A coreless motor in a small robot servo drives its gear train through this pinion. Heights count from the motor's front face.
- Motor shaft: 1.0 mm h5, ends at 2.4. The motor's pilot rises to 0.8.
- Driven wheel: module 0.3, 41 teeth, 20 degrees, shifted inward by 0.45 module, 7.5 mm away, at heights 1.5 to 2.3.
- Housing round the pinion: 4.1 mm bore, ceiling at 2.7.
- Stall torque 4.8 mN m, up to 17,500 rpm, both directions, greased.
- It must never slip on the shaft.
- Yearly need: 20,000.

At 7.5 mm centres and module 0.3, a 41-tooth wheel leaves nine teeth for the pinion. So few would be badly undercut, so they are shifted outward by 0.45 module, which matches the wheel and nearly removes the undercut.

The tooth force is 4.8 / 1.35 = 3.6 N on 0.8 mm of face, roughly 45 MPa with a form factor of 3. Brass carries that, and it turns and hobs easily.

A bare press fit holds it. The 0.985 mm bore, held to H6, is 0.005 to 0.015 under the shaft, a stretch of up to 1.5 %, which ductile brass takes and hardened steel might not. Between bore and tooth roots 0.62 mm remains. Even at 0.005, with roughness allowed for, this wall presses on the shaft with some 100 MPa. At a friction of 0.1, over the 1.1 mm between the chamfers, that holds 17 mN m, over three times the stall torque.

The face is 1.4 mm long, more than the wheel needs, to give the press fit length. Flush with the shaft's end, it covers the wheel by 0.5 mm below and 0.1 above, and stays 0.2 clear of the pilot. A 0.2 mm chamfer leads the shaft in.

The part in build123d (millimetres):

```python
"""Motor pinion. z = 0 is its lower end, 1.0 above the motor's front face."""

import math
from build123d import *

THIN_LEAD_IN = 0.2
STAGES = {1: (0.3, 9, 41), 2: (0.3, 11, 39), 3: (0.3, 11, 39), 4: (0.4, 11, 36)}
PRESSURE_ANGLE = 20
SHIFT = 0.45  # pinions out, wheels in
PINION_BACKLASH = 0.005
MOTOR_PINION_FACE, MOTOR_PINION_BORE = 1.4, 0.985  # pressed on the motor's h5 shaft until it is flush with the end


def level(z):
    return Plane.XY.offset(z)


def rim(builder, d, z):
    """The circular edges of diameter d at height z."""
    circles = builder.edges().filter_by(GeomType.CIRCLE)
    return [e for e in circles if abs(2 * e.radius - d) < 0.01 and abs(e.arc_center.Z - z) < 0.01]


def tip_d(module, teeth, shift):
    return module * (teeth + 2 + 2 * shift)


def polar(r, degrees):
    return r * math.cos(math.radians(degrees)), r * math.sin(math.radians(degrees))


def toothed(z, module, teeth, shift, backlash):
    """Involute outline at height z with a tooth on +x."""
    angle = math.radians(PRESSURE_ANGLE)
    pitch_r = module * teeth / 2
    base_r, root_r = pitch_r * math.cos(angle), pitch_r + module * (shift - 1.25)
    tip_r = tip_d(module, teeth, shift) / 2
    thickness = module * (math.pi / 2 + 2 * shift * math.tan(angle)) - backlash

    def half_tooth(r):
        roll = math.acos(min(base_r / r, 1))
        return math.degrees(thickness / (2 * pitch_r) + math.tan(angle) - angle - math.tan(roll) + roll)

    foot_r = root_r + 0.25 * module  # below it the gap is rounded
    flank = [(r, half_tooth(r)) for r in (foot_r + (tip_r - foot_r) * k / 5 for k in range(6))]
    with BuildSketch(level(z)) as plan:
        with BuildLine():
            for tooth in range(teeth):
                turn, step = tooth * 360 / teeth, 360 / teeth
                rising = [polar(r, turn - half) for r, half in flank]
                falling = [polar(r, turn + half) for r, half in reversed(flank)]
                Spline(rising)
                ThreePointArc(rising[-1], polar(tip_r, turn), falling[0])
                Spline(falling)
                ThreePointArc(falling[-1], polar(root_r, turn + step / 2), polar(foot_r, turn + step - flank[0][1]))
        make_face()
    return plan.sketch


def pinion_teeth(stage, z=0):
    module, teeth, _ = STAGES[stage]
    return toothed(z, module, teeth, SHIFT, PINION_BACKLASH)


with BuildPart() as gear:
    extrude(pinion_teeth(1), MOTOR_PINION_FACE)
    Hole(MOTOR_PINION_BORE / 2)
    chamfer(rim(gear, MOTOR_PINION_BORE, 0), THIN_LEAD_IN)

result = gear.part
```
